This is a side wall of a small satellite, carrying two solar cells of about 20 g each with their glass. Take the middle of the wall as datum, u to the right and v up, seen from outside.

- It is clamped between frame faces 47.3 mm from the satellite's centre plane and rail legs whose inner faces are at 48.8 mm. Five such layers share ±0.1 mm.
- Neighbouring walls stand at u ±47.3, end plates at v ±48.5. The rails cover everything beyond u ±41.5.
- Rail screws, M1.6, pass at (±45.5, ±27).
- Two 2 mm frame dowels at (±22.5, 26.6) hold the wall until the rails are on.
- Cell leads pass inward at (33, ±15), in bushes 2.4 mm across.
- A switch screw's head, 3.8 mm across, reaches 0.9 mm into the wall's space at (43.75, −39.55).

Launch is 42 g. Two are needed a year.

The clamped gap sets the thickness at 1.5 mm, and its share of the tolerance is ±0.02 mm. Rolled sheet can't be relied on for that, so I laser-cut the outline from 2 mm 6061-T6 and face both sides.

The outline is 94.0 × 96.4 mm, which leaves 0.3 mm at each edge for the laser. A round hole for a rail screw would leave only 0.5 mm of metal at the edge, so these are 2 mm slots, open at the side. The rails hide them.

One dowel hole is round, 2.2 mm; the other is a slot 3.2 mm long, so the pair locates without binding. The leads get 2.5 mm holes. A notch 5 mm high clears the screw head and starts at u 41.5, so the rail covers it completely.

CAD program (OpenSCAD, mm):

```openscad
// Right panel.

$fn = 96;

SIZE = 100;  // CubeSat Design Specification, 1U
LENGTH = 113.5;
MID = LENGTH / 2;
RAIL_W = 8.5;
RAIL_T = 1.2;
RAIL_SCREW = SIZE / 2 - 4.5;  // screws from the middle of a face
SIDE_SCREW = 27;
SHEET = 1.5;
CUT_SEAM = 0.3;
SKIN = SIZE / 2 - RAIL_T;  // outer faces of the side panels
ROOM = SKIN - SHEET;  // their inner faces
END = 6.75;  // rails stand so far beyond each end plate
DECK = END + SHEET;  // inner face of the bottom plate
PANEL_H = LENGTH - 2 * (DECK + CUT_SEAM);
PANEL_HOLE = 2;
DOWEL_U = 22.5;
DOWEL_HOLE = 2.2;
LEAD_U = 33;  // way for a cell's leads, from the middle of the face
LEAD_V = 15;
LEAD_D = 2.5;
END_GAP = 20;
RING_T = 3.8;
RING_Z = DECK + END_GAP + RING_T;  // the lower ring's face toward the boards
DOWEL_V = MID - RING_Z + RING_T / 2;
BUTTON_FREE = 8.2;
FOOT_IN = SIZE / 2 - RAIL_W;
PLUNGER_TOP = 9;
COLUMN_SWITCH_Z = PLUNGER_TOP + BUTTON_FREE - DECK;
HEAD_NOTCH = 5;

// A rounded rectangle by its sides.
module span(x0, x1, y0, y1, radius) {
    offset(r = radius) offset(delta = -radius)
        translate([x0, y0]) square([x1 - x0, y1 - y0]);
}

// A slot along x, by the distance between its end centres and its width.
module slot(separation, width) {
    hull()
        for (x = [-1, 1] * separation / 2)
            translate([x, 0]) circle(d = width);
}

module lead_holes(sides) {
    for (side = sides)
        translate([LEAD_U, side * LEAD_V]) circle(d = LEAD_D);
}

module dowel_holes() {
    translate([DOWEL_U, DOWEL_V]) circle(d = DOWEL_HOLE);
    translate([-DOWEL_U, DOWEL_V]) slot(1, DOWEL_HOLE);
}

module narrow_panel() {
    head = DECK + COLUMN_SWITCH_Z - MID;
    difference() {
        square([2 * (ROOM - CUT_SEAM), PANEL_H], center = true);
        for (x = [-ROOM, ROOM], y = [-SIDE_SCREW, SIDE_SCREW])
            translate([x, y]) slot(2 * (ROOM - RAIL_SCREW), PANEL_HOLE);  // open slots for the rail screws
        span(FOOT_IN, SIZE / 2, head - HEAD_NOTCH / 2, head + HEAD_NOTCH / 2, 1);  // for the separation switch's screw
        dowel_holes();
    }
}

linear_extrude(height = SHEET)
    difference() {
        narrow_panel();
        lead_holes([1, -1]);
    }
```
